Needed: 480 a year of a piece that goes between a drone's propeller and the heads of its screws.

The propeller hangs under the motor. Its carbon hub is 36 mm across and 12 mm thick, and four M3 socket screws on a 20 mm circle pull it up against the motor. Their heads are 5.5 mm across and would dig into the laminate. The motor's 10 mm shaft comes through the hub and stands 2 mm out of its lower face.

Thrust, up to 84 N, presses the hub toward the motor. Torque of up to 2.6 N m must be held by the friction of the clamped faces. The piece turns at up to 4,700 rpm, so it must be balanced by its shape. It is exposed to rain.

Torque of 2.6 N m at the screws' 10 mm radius asks for 260 N of friction, so the clamping has to stay up. Small heads on bare laminate would sink in and lose it. A stiff washer common to all four screws spreads the force.

A plain disc is enough: 32 mm across, 3 mm thick, laser-cut from 6061-T6, tumbled and anodised against the rain. It stays 2 mm inside the hub's edge and leaves over 4 mm of metal outside each 3.4 mm screw hole.

The central hole is 10.3 mm, to clear the shaft. The 2 mm of shaft that stand out end inside the disc's thickness, so the shaft does not project. Disc and holes are symmetrical about the axis, which keeps it in balance, and it weighs less than 6 g.

The part in build123d (millimetres):

```python
"""Propeller cap."""

from build123d import *

CLEAR = {3: 3.4, 4: 4.5}
SHAFT_D = 10
PROP_SCREWS = [(10, 0), (0, 10), (-10, 0), (0, -10)]  # M3 on PCD 20
CAP_D, CAP_T = 32, 3
Z = Vector(0, 0, 1)


def drilled(sketch, thickness, holes):
    """A flat piece from its sketch and {diameter: places}."""
    with BuildPart() as part:
        extrude(sketch, thickness, dir=Z)
        for d, places in holes.items():
            with Locations(*places):
                Hole(d / 2)
    return part.part


with BuildSketch() as sketch:
    Circle(CAP_D / 2)

result = drilled(sketch.sketch, CAP_T, {SHAFT_D + 0.3: [(0, 0)], CLEAR[3]: PROP_SCREWS})
```
